- Keeps the inner rings of two 6900 ball bearings apart on a fixed axle. A hollow shaft turns round them.
- Datum: the upper face of the lower bearing. The other bearing starts 5 mm above it.
- Axle: 9.99 mm, with a 0.5 mm chamfer at its tip.
- Inner rings: 13.8 mm across. Seals and outer rings beyond that turn.
- Hollow shaft: bore 19 mm between the bearings, turning at up to 1,200 rpm.
- The bearings are pressed into the hollow shaft first, with the spacer loose between them. The axle is then pushed through without sight of it.

The hard moment is assembly. A plain bush between the bearings would drop to one side of the 19 mm bore, and the axle would strike its end face.

So the spacer has a rim, 18.6 mm across, which holds it within 0.2 mm of centre. Its own bore is 10.2 mm, so the axle's chamfer always finds the hole. Once the axle is in, the spacer can sit at most 0.1 mm off centre, and the rim stays about 0.1 mm clear of the turning shaft.

The rim is only 3 mm wide. At each end a land 13 mm across stands 1 mm proud, so the spacer touches the inner rings and nothing that turns.

I turn it from C45 and face it to 5 mm, since that length sets the distance between the inner rings.

The model, in build123d:

```python
"""Bearing spacer."""

from build123d import *

UP = (0, 0, 1)
REAR = (1, 0, 0)
NEAR = (0, -1, 0)
STANDING = (Align.CENTER, Align.CENTER, Align.MIN)
BEARING_LAND = 13
SPACER_L = 5
SPACER_BORE = 10.2
SPACER_D = 18.6
SPACER_LAND = 1


def outline(corners, plane=Plane.XY):
    """A polygon on a plane; a third number rounds that corner."""
    with BuildSketch() as sketch:
        Polygon(*[c[:2] for c in corners], align=None)
        for u, v, r in (c for c in corners if len(c) > 2):
            fillet(sketch.vertices().sort_by_distance((u, v, 0))[0], r)
    face = sketch.sketch.face()
    return plane * (face if face.normal_at().Z > 0 else -face)


def turned(corners, x=0, y=0, mode=Mode.ADD):
    """Revolves (radius, height) corners about an upright axis."""
    revolve(outline(corners, Plane((x, y, 0), REAR, NEAR)), Axis((x, y, 0), UP), mode=mode)


def disc(d, z0, z1, x=0, y=0, mode=Mode.ADD):
    with Locations((x, y, min(z0, z1))):
        Cylinder(d / 2, abs(z1 - z0), align=STANDING, mode=mode)


def bore(d, mouth, floor, x=0, y=0, lead=0):
    """A flat-bottomed bore, with a lead-in at its mouth."""
    disc(d, mouth, floor, x, y, Mode.SUBTRACT)
    if lead:
        turned([(0, mouth), (d / 2 + lead, mouth), (d / 2, mouth + (lead if floor > mouth else -lead))], x, y, Mode.SUBTRACT)


with BuildPart() as spacer:
    disc(BEARING_LAND, 0, SPACER_L)
    disc(SPACER_D, SPACER_LAND, SPACER_L - SPACER_LAND)
    bore(SPACER_BORE, 0, SPACER_L)

result = spacer.part
```
